Above each pack of motor drivers we want a small roof that ties the tops of the front and rear drivers together and keeps a dropped tool off the middle of the pack. It rests on four hexagon standoffs, 7 mm across flats, with M4 threads in their tops. They stand on a rectangle of 96 × 104 mm, all at one height. Somebody may lean a hand on it, say 100 N in the middle. Indoors, two a year, and its edges will be touched.

Four supports at one height ask for nothing more than a flat plate. I cut it by laser from 2 mm 5052 sheet, with no folds.

It measures 124 × 136, so it stands 14 to 16 mm past the standoffs' centres and covers their hexagons fully. The holes are 4.5 for M4, since the standoffs stand on separate drivers and won't be exactly in place.

For the hand's load I take it as a strip 124 wide over the longer span of 104: 100 N × 104 / 4 = 2600 Nmm on 83 mm³, or 31 MPa. 5052-H32 yields at about 190. The corners have a radius of 3, and tumbling breaks the edges.

CAD program (build123d, mm):

```python
"""Rack roof."""

from functools import cache
from build123d import *

SHEET = 2
DRIVER_YS = (-106, -54, -2)
ROOF_POSTS = [(x, y) for x in (122, 218) for y in (DRIVER_YS[0], DRIVER_YS[2])]
DOWN = (Align.CENTER, Align.CENTER, Align.MAX)
CUT = Mode.SUBTRACT


def above(z):
    """A face at height z that looks up."""
    return Pos(0, 0, z)


def slab(shape, low, high, plane=Plane.XY, mode=Mode.ADD):
    extrude(plane.offset(low) * shape, high - low, dir=plane.z_dir, mode=mode)


def outline(*corners):
    """A polygon; a third number rounds its corner."""
    with BuildSketch() as shape:
        Polygon(*[c[:2] for c in corners], align=None)
        for x, y, radius in (c for c in corners if len(c) > 2):
            fillet(shape.vertices().sort_by_distance((x, y, 0))[0], radius)
    return shape.sketch


def oblong(x0, x1, y0, y1, radius=None):
    return outline(*[(x, y, radius) if radius else (x, y) for x, y in ((x0, y0), (x1, y0), (x1, y1), (x0, y1))])


def drill(face, spots, *steps):
    """Holes into a face, each step a (diameter, depth)."""
    with Locations(*[face * Pos(*spot) for spot in spots]):
        for diameter, depth in steps:
            Cylinder(diameter / 2, depth, align=DOWN, mode=CUT)


ROOF_MID = [sum(spot[k] for spot in ROOF_POSTS) / 4 for k in (0, 1)]
ROOF_HOLES = [(x - ROOF_MID[0], y - ROOF_MID[1]) for x, y in ROOF_POSTS]


@cache
def make_rack_roof():
    with BuildPart() as roof:
        slab(oblong(-62, 62, -68, 68, 3), 0, SHEET)
        drill(above(SHEET), ROOF_HOLES, (4.5, SHEET))
    return roof.part


result = make_rack_roof()
```
